Please design the folding blade that cuts the foil round a bottle's neck, 27 to 30 mm across. It lives in a corkscrew handle, between plates 2.5 mm apart, on a 2.55 mm pin.

Take the pin as datum, with x to the tail and y to the handle's back. Shut, the blade points forward at 168 degrees from x, in a pocket that ends 38 mm ahead of the pin. It opens through 150 degrees, out past the tail. A spring arm presses on it from below, 2.6 mm from the pin's axis, and should hold it both shut and open. A fixed 3 mm post at (6.5, -1.7) is there to stop it when open.

The cut may put 50 N on the tip. A fingernail opens it. It gets wet, and we need 50,000 a year.

The edge is slightly hollow, which helps to keep the neck from sliding off it. It has 18 teeth, 1.3 mm apart and ground from one side, which bite into foil. The tip is 36 mm from the pin and clears the end of the pocket.

The tang has flats about 2.6 mm from the pin for shut and open. Rounded corners between them lift the spring arm, which then snaps the blade home. A notch in the back lands on the post. With 50 N at the tip it bears 50 × 36 / 6.5 = 277 N there, so the spring doesn't take the cut.

The material is 420 stainless, 2.4 mm thick to run free in the gap. It is blanked and drilled, and the nail nick, 0.7 mm deep, is coined while the steel is soft. After hardening to about 53 HRC, the faces, the 20 degree bevels and the teeth are ground.

The part in CadQuery (millimetres):

```python
"""Foil blade, along x from its pin with the edge toward +y. Turned 168 degrees about the pin, it lies shut in the handle."""

import math
import cadquery as cq

BLADE_T = 2.4  # ground thinner than the gap between the plates, to run free
BLADE_AT = (98, -3)
STOP_AT = (104.5, -4.7)  # the post that stops the open blade; like BLADE_AT, the pin, it is measured from a datum at the handle's front
PIN_HOLE = 2.6
PIN_PLAY = 0.05
PIN = PIN_HOLE - PIN_PLAY
SHOULDER_D = 3
EYE_PLAY = 0.1
BLADE_SHUT, BLADE_SWING = 168, 150
BLADE_FLAT, CAM_REACH, CAM_R, CAM_RELIEF = 2.6, 2.6, 0.6, 0.2
EDGE = [(37.5, -3.6, 0.8), (22, -3.9, 70), (9.5, -1.1, 2)]
BEVEL_ANGLE = 20
TEETH, TOOTH_FROM, TOOTH_PITCH, TOOTH_DEPTH, TOOTH_Z = 18, 2.5, 1.3, 0.4, 0.2
NICK_AT, NICK_R, NICK_W, NICK_DEPTH = (22.2, -8), 12.5, 1.2, 0.7


def turned(at, angle, corners):
    """Corners turned about the origin and moved to a pin."""
    c, s = math.cos(math.radians(angle)), math.sin(math.radians(angle))
    return [(at[0] + c * x - s * y, at[1] + s * x + c * y, *r) for x, y, *r in corners]


def rounding(before, corner, after):
    """Start, middle and end of the arc that rounds a corner (x, y, radius)."""
    p, r = cq.Vector(*corner[:2]), corner[2]
    u = (cq.Vector(*before[:2]) - p).normalized()
    v = (cq.Vector(*after[:2]) - p).normalized()
    half = u.getAngle(v) / 2
    reach = r / math.tan(half)
    return p + u * reach, p + (u + v).normalized() * (r / math.sin(half) - r), p + v * reach


def outline(corners):
    arcs = [rounding(corners[i - 1], corners[i], corners[(i + 1) % len(corners)]) for i in range(len(corners))]
    sketch = cq.Workplane("XY").moveTo(arcs[-1][2].x, arcs[-1][2].y)
    for start, middle, end in arcs:
        sketch = sketch.lineTo(start.x, start.y).threePointArc(middle, end)
    return sketch.close()


CAM = [(2.5, BLADE_FLAT - CAM_RELIEF, 3), (-CAM_REACH, BLADE_FLAT, CAM_R),
       *turned((0, 0), BLADE_SWING, [(CAM_REACH, BLADE_FLAT, CAM_R), (-1.5, BLADE_FLAT - CAM_RELIEF, 3)])]
STOP_X, STOP_Y = STOP_AT[0] - BLADE_AT[0], STOP_AT[1] + SHOULDER_D / 2 - BLADE_AT[1]
STOP_NOTCH = turned((0, 0), BLADE_SWING - BLADE_SHUT, [(STOP_X - 2.7, -2.6, 1), (STOP_X - 1.4, STOP_Y, 1.5), (STOP_X + 1.4, STOP_Y, 1.5), (STOP_X + 3.3, -3.3, 1)])
BLADE = [*CAM, *STOP_NOTCH, (19.5, -10.4, 28), (32.5, -7.6, 14), *EDGE, (6.5, 1.65, 1.25)]


def cutting_edge():
    start, middle, end = rounding(*EDGE)
    return (
        cq.Workplane("XY")
        .moveTo(*EDGE[0][:2])
        .lineTo(start.x, start.y)
        .threePointArc(middle, end)
        .lineTo(*EDGE[2][:2])
        .wire()
        .val()
    )


def tooth_gaps():
    """The three corners of each notch in the edge."""
    edge = cutting_edge()
    at = lambda s: edge.positionAt((TOOTH_FROM + s * TOOTH_PITCH) / edge.Length())
    return [(at(k), at(k + 0.5) + cq.Vector(0, 0, 1).cross(at(k + 1) - at(k)).normalized() * TOOTH_DEPTH, at(k + 1)) for k in range(TEETH)]


edge, rise = cutting_edge(), math.tan(math.radians(BEVEL_ANGLE))
blade = outline(BLADE).moveTo(0, 0).circle((PIN + EYE_PLAY) / 2).extrude(BLADE_T / 2, both=True)

along = edge.tangentAt(0)
bevel = (
    cq.Workplane(cq.Plane(edge.positionAt(0), cq.Vector(0, 0, 1).cross(along), along))
    .polyline([(0.05, 0), (BLADE_T / rise, BLADE_T), (-1, BLADE_T), (-1, -BLADE_T), (BLADE_T / rise, -BLADE_T)])
    .close()
    .sweep(cq.Workplane(obj=edge), transition="transformed")
)
blade = blade.cut(bevel)

# Serrations, ground from the underside
for a, root, b in tooth_gaps():
    notch = cq.Wire.makePolygon([root, root + (a - root) * 6, root + (b - root) * 6], close=True)
    slope = (root - (a + b) / 2).normalized() * math.hypot(1, 2 * TOOTH_DEPTH / TOOTH_PITCH) - cq.Vector(0, 0, 1)
    gap = cq.Solid.extrudeLinear(notch.translate(cq.Vector(0, 0, TOOTH_Z)), [], slope.normalized() * 1.5)
    blade = blade.cut(cq.Workplane(obj=gap))

nick = (
    cq.Workplane("XZ", origin=(*NICK_AT, BLADE_T / 2 - NICK_DEPTH + NICK_R))
    .circle(NICK_R)
    .extrude(NICK_W / 2, both=True)
)
result = blade.cut(nick)
```
